Flat heating plates lie on the outside of an oven chamber and must touch it along their length, or they overheat. This piece presses a plate down between two studs.

Datum: midpoint between the two studs, on the heater's outer face (mm).

- Heater: 3 thick, 430 long, sheath up to 300 °C.
- Two M5 studs at ±100 along the heater. Each has a base flange, 12 across and 2 high, inside a 13.5 hole in the heater.
- M5 flange nuts, 11.8 across, tightened with a socket.
- A ceramic terminal cap begins 184 from the midpoint.
- On one wall a sensor's spring clip begins 171 from the midpoint, at the end away from the cap.
- On one wall a sensor boss stands beside the stud line; stay within 14 of that line.
- Lagging is laid on top.
- 6,000 a year, from 20 per oven.

Two nuts have to press on a plate more than twice as long as their spacing, so the brace must be stiff. A flat strip 25 mm wide and 1.52 mm thick would bow up between the nuts. With two 10 mm flanges folded up it is about 70 times stiffer, for two thirds more metal.

The flat back lies on the heater and the flanges point away from it. Between them there are 22 mm, enough for the flange nut and a thin socket. The brace is 340 mm long and ends 14 mm short of the terminal cap. At the other end it clears the spring clip by only 1 mm, so it can't be longer.

The heater is 1 mm thicker than the stud's flange, so the nut clamps the heater and doesn't bottom on the stud. Holes of 5.5 mm allow for the studs' position.

The material is 304, which doesn't scale at 300 °C and there keeps about nine tenths of its stiffness and over half its yield strength. Laser and two bends need no special tool.

The model, in build123d:

```python
"""Heater brace."""

from build123d import *

T = 1.52  # sheet thickness
CLEAR = {3: 3.2, 4: 4.5, 5: 5.5, 6: 6.6, 8: 9}  # holes for screws
BRACE, BRACE_STUDS = (340, 25, 10), (-100, 100)
Z = Vector(0, 0, 1)
DOWN = (Align.CENTER, Align.CENTER, Align.MAX)
CUT = Mode.SUBTRACT


def outline(corners, plane=Plane.XY):
    """A sketch through corners (u, v) or (u, v, radius)."""
    with BuildSketch() as shape:
        Polygon(*[c[:2] for c in corners], align=None)
        for u, v, radius in (c for c in corners if len(c) == 3):
            fillet(shape.vertices().sort_by_distance((u, v, 0))[0], radius)
    return plane * shape.sketch


def folded(line, t, plane=Plane.XY, r=None):
    """The section of a folded sheet that lies to the left of line; the inside radius is t unless given."""
    r = r or t
    points = [Vector(*p) for p in line]
    lefts = [Z.cross(b - a).normalized() for a, b in zip(points, points[1:])]
    near, far = [], []
    for p, a, b in zip(points, lefts[:1] + lefts, lefts + lefts[-1:]):
        q, turn = p + (a + b) * (t / (1 + a.dot(b))), a.cross(b).Z
        radii = ((), ()) if abs(turn) < 1e-9 else ((r + t,), (r,)) if turn > 0 else ((r,), (r + t,))
        near.append((p.X, p.Y, *radii[0]))
        far.append((q.X, q.Y, *radii[1]))
    return outline(near + far[::-1], plane)


def channel(width, height, t, plane, r=None):
    """A folded U, its back on the plane's first axis."""
    return folded([(-width / 2, height), (-width / 2, 0), (width / 2, 0), (width / 2, height)], t, plane, r)


def drill(places, d, depth=None):
    """Cuts holes along each place's z: through, or down to depth."""
    with Locations(*places):
        Cylinder(d / 2, depth or 200, align=DOWN if depth else Align.CENTER, mode=CUT)


studs = BRACE_STUDS

length, width, height = BRACE
with BuildPart() as brace:
    extrude(channel(width, height, T, Plane.YZ), amount=length / 2, both=True)
    drill([(u, 0) for u in studs], CLEAR[5])

result = brace.part
```
